When a cleaning robot parks on its charging station, a sprung contact presses 5 N upward on a metal pad under its nose and feeds it 2.5 A. From the axis of the pad's one screw (2.3 mm hole) in the flat underside of a 3 mm plastic floor, the station's contact lands 9 mm behind, give or take 5 mm, and up to 8 mm to either side; a slot through the floor, 4 mm long and 8 mm wide, lies 19.6 mm behind. Inside, the lead ends in a push-on receptacle for a 4.8 × 0.8 mm tab. The pad rubs at every docking and gets wet when floors are mopped; each robot has two, 6,000 a year.

Pad and terminal are one strip of 0.8 mm phosphor bronze, so there is no joint to corrode. It is cut by laser, dimpled round its screw hole, bent once and nickel plated against wear and wet floors.

The thickness is the receptacle's own. The pad is 20 mm wide, which covers the 8 mm of sideways error with 2 mm to spare. It runs back far enough behind the 3.3 mm screw hole that the station's contact meets flat metal, clear of the screw's head. On its way there it crosses the head: the robot drives in nose first, so the contact slides back along the pad, and the pan head of a 2.9 mm screw would stand 2.4 mm proud in the middle of its track. So the hole is dimpled upward at 90°, 6.5 mm across at the underside, and takes a countersunk 2.9 × 9.5 mm screw. The cone of its head measures 6.3 mm at the top, so the head lies 0.1 mm below the pad's face. The dimple stands 1.4 mm above the pad; the floor's designer is asked for a 90° recess round the screw's hole, 7.6 mm across and 1.6 mm deep, without which the pad can't lie flat. That hole runs on up through a boss 8 mm high, so the screw still has 7 mm in the plastic.

At the rear the strip narrows to 4.8 mm and turns up through the slot. The bend has an inside radius of 1.6 mm, twice the thickness. The tab stands 12 mm above the pad's underside, so about 8 mm shows inside the floor for the receptacle. A square, plain end would make the receptacle hard to push on and leave only friction to hold it. So the tab's corners are cut back 1 mm at 45° to lead the receptacle on, and a 1.4 mm hole, 3.2 mm from the end, takes the receptacle's dimple and keeps it there. The tab's 3.8 mm² carry 2.5 A at 0.65 A/mm², and the 2.7 mm² left beside that hole at no more than 0.92 A/mm², which hardly warms it. The tab in its slot also keeps the pad from turning more than 5° about its one screw.

The model, in CadQuery:

```python
"""Charging contact. A pad under the floor; its 4.8 tab stands up through it.

x points forward and z up. The origin is on the pad's underside, 7 behind the screw's axis.
"""

import math
import cadquery as cq

CLEAR = 3.3
CONTACT_TAB = (4.8, 12)
CONTACT = (26, 20, 0.8)
DIMPLE = (6.5, 2.2)  # width at the pad's underside and height above it, for a countersunk 2.9 screw
TAB_CORNER, TAB_HOLE = 1, (1.4, 3.2)  # the hole's diameter and its distance from the tab's end


def turned(profile, at=(0, 0)):
    """A profile of (radius, height) revolved about the vertical through at."""
    return cq.Workplane("XZ", origin=(*at, 0)).polyline(profile).close().revolve(360, (0, 0, 0), (0, 1, 0))


length, width, thick = CONTACT
back, bend = -length / 2, 3 * thick  # the bend's outer radius
contact = (
    cq.Workplane("XZ")
    .moveTo(length / 2, 0)
    .lineTo(back + bend, 0)
    .tangentArcPoint((back, bend), relative=False)
    .lineTo(back, CONTACT_TAB[1])
    .lineTo(back + thick, CONTACT_TAB[1])
    .lineTo(back + thick, bend)
    .tangentArcPoint((back + bend, thick), relative=False)
    .lineTo(length / 2, thick)
    .close()
    .extrude(width / 2, both=True)
)
beside = (CONTACT_TAB[0] + width) / 2
contact = contact.cut(
    cq.Workplane("XY", origin=(0, 0, -1))
    .pushPoints([(back, beside), (back, -beside)])
    .rect(6, width)
    .extrude(21)
)

# the screw's hole in its dimple; each 90 degree cone is d across at the pad's underside
mouth, crest = DIMPLE
outer = mouth / 2 + math.sqrt(2) * thick
contact = contact.union(
    turned([(0, thick / 2), (outer - thick / 2, thick / 2), (outer - crest, crest), (0, crest)], (7, 0))
)
contact = contact.cut(
    turned(
        [
            (0, -1),
            (mouth / 2 + 1, -1),
            (CLEAR / 2, (mouth - CLEAR) / 2),
            (CLEAR / 2, crest + 1),
            (0, crest + 1),
        ],
        (7, 0),
    )
)

# the tab's corners lead the receptacle on, and its hole takes the receptacle's dimple
contact = contact.faces(">Z").edges("|X").chamfer(TAB_CORNER)
contact = contact.cut(
    cq.Workplane("YZ")
    .center(0, CONTACT_TAB[1] - TAB_HOLE[1])
    .circle(TAB_HOLE[0] / 2)
    .extrude(-length)
)

result = contact
```
